A 1.4 kg battery slides down onto an exoskeleton's back frame, and a spring hook keeps it there. This part closes the top of the battery's case and is what the hook catches.

- Case rim: 68 × 64 mm outside, flat, its two corners away from the hook rounded 4 mm. The opening is 59 × 59 mm, with a 6.5 mm wall on the hook's side and 2.5 mm on the other three.
- The cells end 8.5 mm below the rim.
- The hook is 14 mm wide and reaches 1.9 mm over the top edge, at the middle of a 64 mm side. Its underside is 3.6 mm above the rim.
- Below the hook the case wall has a groove, 15 mm wide and 2.2 mm deep.
- Load on the hook: 70 N in a knock.
- The battery is not opened in service.
- 160 a year, used indoors.

The hook sets the thickness. With its underside 3.6 mm above the rim, a 3 mm plate leaves 0.6 mm of play, so the hook always snaps home. The plate covers the full 68 × 64 mm rim and stays square-edged on the hook's side, which gives the hook its whole 1.9 mm. There 70 N presses on 14 × 1.9 mm, under 3 MPa, and the plate easily bridges the groove below.

A skirt, 2 mm thick and 6 mm deep, drops into the opening with 0.2 mm clearance on each side. It places the lid off-centre, as the uneven walls require, and gives the adhesive a second face. It ends 2.5 mm above the cells.

Since nobody opens the battery, the lid is glued and needs no screws. The two corners away from the hook are rounded 4 mm for the hand. It is printed in PA12 powder.

The part in FreeCAD (millimetres):

```python
"""Battery lid, the right way up: the case's rim lies at z = 475, the hook's side at x = 76 and the hook's middle at y = 0."""

import FreeCAD as App
import Part
from FreeCAD import Vector

BATTERY_X = (76, 144)
BATTERY_Y = (130, 194)
BATTERY_Z = (235, 478)


def upright_edges(shape):
    return [e for e in shape.Edges if e.BoundBox.ZLength > 1]


def rounded_box(u0, u1, v0, v1, start, end, radius):
    """A box from one z level to another, with its upright edges rounded."""
    box = Part.makeBox(u1 - u0, v1 - v0, end - start, Vector(u0, v0, start))
    return box.makeFillet(radius, upright_edges(box))


(x0, x1), top, half = BATTERY_X, BATTERY_Z[1], (BATTERY_Y[1] - BATTERY_Y[0]) / 2

plate = Part.makeBox(x1 - x0, 2 * half, 3, Vector(x0, -half, top - 3))
plate = plate.makeFillet(4, [e for e in upright_edges(plate) if e.CenterOfMass.x > x1 - 1])

rim = rounded_box(x0 + 6.7, x1 - 2.7, 2.7 - half, half - 2.7, top - 9, top - 3, 1)
rim = rim.cut(rounded_box(x0 + 8.7, x1 - 4.7, 4.7 - half, half - 4.7, top - 9, top - 3, 1))

result = plate.fuse(rim).removeSplitter()
Part.show(result)
```
